A gearmotor sticks out of the side of a robot arm, and its driver board is to sit right behind it. We need the cover between them, which encloses the motor and carries the board; 100 a year.

It stands in a round socket, 54.2 mm across and 8 deep, and an M4 set screw from the side, 3 mm above the socket's floor, holds it. From that floor the motor, 32 mm across, reaches up 57 mm. Leads up to 4 mm thick run along it and must pass on to the board with their plugs, 7.5 × 2 mm, about 20 mm off the axis. The board stands on three M3 spacers on a 43 mm circle, whose studs are 6 mm long. Over it goes a cap, 54 mm outside and 51 inside, which needs centring. It gets the odd knock from passing people, and the motor warms it.

This is a round shell closed at one end, so it is turned and bored from 6061 bar, which spreads the motor's heat. It is anodised.

The socket sets the outside at 54 mm. A 49 mm bore leaves a 2.5 mm wall for the set screw and 8.5 mm round the motor, enough for the leads. The deck that carries the board is 3 mm thick and threaded M3 in three places. The spacers' studs come 3 mm through it, so its underside lies 62 mm up, 5 above the motor, and 2 mm stay free.

Above the 54 mm body a step of 50.8 mm, 2 mm high, centres the cap, and the outsides run flush. Total length is 65 mm. A slot of 10 × 7 mm in the deck, 20.25 mm off the axis, passes plugs and leads one after another. Foot and step are chamfered 0.5 mm to lead them in.

CAD program (CadQuery, mm):

```python
"""Motor can."""

import cadquery as cq

LEAD_IN = 0.5
REGISTER = 2
BOARD_PCD = 43
PLUG_SLOT_LENGTH = 10  # passes the motor's plug, 7.5 x 2
ROTATION_MOTOR_D = 32
MOUNT_BORE = 45
CAN_D, CAN_BORE, CAN_LENGTH, CAN_DECK = 54, 51, 65, 3  # its board stands on the deck, under a cap

MOUNT_WAY_R = (ROTATION_MOTOR_D + MOUNT_BORE) / 4

body = (
    cq.Workplane("XY")
    .circle(CAN_D / 2)
    .extrude(CAN_LENGTH - REGISTER)
    .faces("<Z")
    .edges()
    .chamfer(LEAD_IN)
)
register = (
    cq.Workplane("XY")
    .workplane(offset=CAN_LENGTH - REGISTER - CAN_DECK)
    .circle((CAN_BORE - 0.2) / 2)
    .extrude(REGISTER + CAN_DECK)
    .faces(">Z")
    .edges()
    .chamfer(LEAD_IN)
)
recess = cq.Workplane("XY").circle((CAN_BORE - 2) / 2).extrude(CAN_LENGTH - CAN_DECK)
top = cq.Plane(origin=(0, 0, CAN_LENGTH), xDir=(1, 0, 0), normal=(0, 0, 1))
board_screws = (
    cq.Workplane(top)
    .polarArray(BOARD_PCD / 2, 30, 360, 3)
    .circle(3 / 2)
    .extrude(-CAN_DECK)
)
plug_slot = (
    cq.Workplane(top)
    .center(0, MOUNT_WAY_R + 1)
    .slot2D(PLUG_SLOT_LENGTH, 7)
    .extrude(-CAN_DECK)
)

result = body.union(register).cut(recess).cut(board_screws).cut(plug_slot)
```
